Sixty of these are needed a year, two per robot, as the bone of a robot's forearm. Distances run down the arm from the elbow axis. A yoke's flat crossbar seats at 33 mm with four M3 screws on a 19 mm circle. Five finger servos lie with their backs 8 mm behind the arm's axis, each held by two M2 screws 17 mm apart, at 45, 69, 93, 117 and 141 mm. A servo hub behind takes M2 screws at 74 and 110 mm; the wrist servo takes two at 171.5 and 180.5 mm, 9.1 mm to one side. A 22 mm wrist housing on the arm's axis seats at 206 mm with four M2.5 screws on a 27 mm circle. Its gear, 18 mm across, turns at 190 to 195 mm. The cover's front half has a 3 mm locating peg at 36.5 mm. The cover is 40 mm wide inside at the lower end. The elbow can give 5 N m; hand and load weigh 0.5 kg, 150 mm beyond the lower end. A stalled finger servo gives 0.45 N m on a radius of 5.05 mm, so it pulls its tendon with 89 N; all five tendons enter the wrist along the arm's axis.

A flat web with a block at each end joins elbow and wrist and leaves the front free for the servos. I mill it in one piece from 6061-T6 bar, 25.4 mm wide, so that both ends stay true to each other.

The web is 7 mm thick, from 8 to 15 mm behind the axis. At the first pair of M2 holes, 5 N m on a modulus of 21.4 × 7²/6 = 175 mm³ gives 29 MPa. From 189 mm down the web thins to 4 mm, because the wrist gear's 9 mm radius would hit a face at 8 mm. The hand and its load bend that part by 0.82 N m, or 12 MPa. If the hand is blocked while the elbow gives its 5 N m, the same part takes 5 × 167/356 = 2.35 N m on 25.4 × 4²/6 = 68 mm³, or 35 MPa. The tendons load it more: with all five finger servos stalled they pull 5 × 89 = 445 N, 13 mm in front of the thin web's middle. That is 5.8 N m, or 85 MPa, and 4 MPa of plain compression. At worst all this adds up to 35 + 85 + 4 = 124 MPa, and 6061-T6 yields only at about 240 MPa.

The upper block is 7 mm thick for the M3 threads, and has a 3.3 mm hole in front for the cover's peg. The 6 mm foot is bored 22 mm to centre the wrist housing. The corners lie 19.7 mm from the axis, inside the cover.

The model, in FreeCAD:

```python
"""Forearm link. The elbow axis is at z = 0 and z points up, so distances down the arm are negative; +y is behind the arm's axis."""

import math
import FreeCAD as App
import Part
from FreeCAD import Vector

MICRO, MICRO_HOLES, MICRO_TAIL_HOLES = (23, 12, 25), (13, (-4, -21)), (-8, -17)
YOKE_W = 25.4
YOKE_BAR = 7
YOKE_PCD = 19
YOKES = {"Shoulder": ("lift", 50), "Elbow": ("elbow", 26), "Neck": ("mid", 70)}  # servo, and reach from the axis to the crossbar
LINK_TOP, LINK_BLOCK, LINK_WEB, LINK_RELIEF, LINK_FOOT = -YOKES["Elbow"][1] - YOKE_BAR, 7, (8, 15), (11, -189), (-200, -206)
SPOOL_Z = -58
SPOOL_PITCH = 24
COVER_PEG, WRIST_SERVO_HOLE, WRIST_SPREAD = (3.3, 4), 2.2, 0.05  # the wrist gears stand this much apart, so that the play in the servo's close holes can't jam them
HUB_AT = -92
HUB_PITCH = 36
WRIST_MODULE, SLEEVE_TEETH, WRIST_PINION_TEETH, WRIST_SERVO_Z = 0.5, 34, 17, -188.5
HOUSING_D = 22
HOUSING_PCD = 27
LONG_SEGMENT = 34
SHORT_SEGMENT = 23
DIGITS = {"thumb": [SHORT_SEGMENT], "middle": [LONG_SEGMENT, SHORT_SEGMENT], "ring": [LONG_SEGMENT, SHORT_SEGMENT], "index": [LONG_SEGMENT, SHORT_SEGMENT], "little": [SHORT_SEGMENT, SHORT_SEGMENT]}
CORE = {2: 1.6, 2.5: 2.05, 3: 2.5, 4: 3.3, 5: 4.2, 6: 5.0, 8: 6.8, 10: 8.5}
X, Y, Z = Vector(1, 0, 0), Vector(0, 1, 0), Vector(0, 0, 1)


def both(size):
    return -size, size


def grid(xs, ys, zs):
    """Every point with these coordinates."""
    xs, ys, zs = (v if isinstance(v, (tuple, list)) else [v] for v in (xs, ys, zs))
    return [Vector(x, y, z) for z in zs for y in ys for x in xs]


def four(circle, z=0):
    """Four holes on a bolt circle, between the axes."""
    return grid(both(circle / math.sqrt(8)), both(circle / math.sqrt(8)), z)


def holes(shape, d, points, way, depth):
    return shape.cut([Part.makeCylinder(d / 2, depth, p, way) for p in points])


def finger_servo(k):
    """The finger servos lie flat on the forearm link, with their spools to right and left in turn."""
    side = 1 if k % 2 else -1
    return App.Placement(Vector(side * MICRO[2] / 2, LINK_WEB[0] - MICRO[1] / 2, SPOOL_Z - k * SPOOL_PITCH), App.Rotation(Y * side, Z, X * side, "ZXY"))


def finger_screws(y):
    return [Vector(p.x, y, p.z) for k in range(len(DIGITS)) for p in (finger_servo(k).multVec(q) for q in grid(0, *MICRO_HOLES))]


def wrist_servo():
    y = LINK_WEB[0] - MICRO[0] + MICRO[1] / 2
    x = math.sqrt((WRIST_MODULE * (SLEEVE_TEETH + WRIST_PINION_TEETH) / 2 + WRIST_SPREAD) ** 2 - y ** 2)
    return App.Placement(Vector(x, y, WRIST_SERVO_Z), App.Rotation(Y, 180))


def link_holes():
    """On the forearm link's web: M2 threads, and clearance for the wrist servo's screws."""
    threads = finger_screws(0) + grid(0, 0, [HUB_AT + z for z in both(HUB_PITCH / 2)])
    clear = [wrist_servo().multVec(p) for p in grid(0, 0, MICRO_TAIL_HOLES)]
    return [[Vector(p.x, LINK_WEB[0], p.z) for p in points] for points in (threads, clear)]


PEG_AT = Vector(0, -YOKE_W / 2, LINK_TOP - LINK_BLOCK / 2)


def make_forearm_link():
    (face, back), (thin, step), (foot, end), front = LINK_WEB, LINK_RELIEF, LINK_FOOT, -YOKE_W / 2
    threads, clear = link_holes()
    profile = [(back, LINK_TOP), (front, LINK_TOP), (front, LINK_TOP - LINK_BLOCK), (face, LINK_TOP - LINK_BLOCK), (face, step), (thin, step), (thin, foot), (front, foot), (front, end), (back, end)]
    points = [Vector(-YOKE_W / 2, y, z) for y, z in profile]
    link = Part.Face(Part.makePolygon(points + points[:1])).extrude(Vector(YOKE_W, 0, 0))
    link = holes(link, 2, threads, Y, back - face)
    link = holes(link, WRIST_SERVO_HOLE, clear, Y, back - face)
    link = holes(link, 3, four(YOKE_PCD, LINK_TOP), -Z, LINK_BLOCK - 1)
    link = holes(link, CORE[3], four(YOKE_PCD, LINK_TOP), -Z, LINK_BLOCK + 1)
    link = holes(link, COVER_PEG[0], [PEG_AT], Y, COVER_PEG[1])
    link = holes(link, HOUSING_D, [Vector(0, 0, end)], Z, foot - end)
    link = holes(link, 2.5, four(HOUSING_PCD, end), Z, foot - end)
    return link


result = make_forearm_link()
Part.show(result)
```
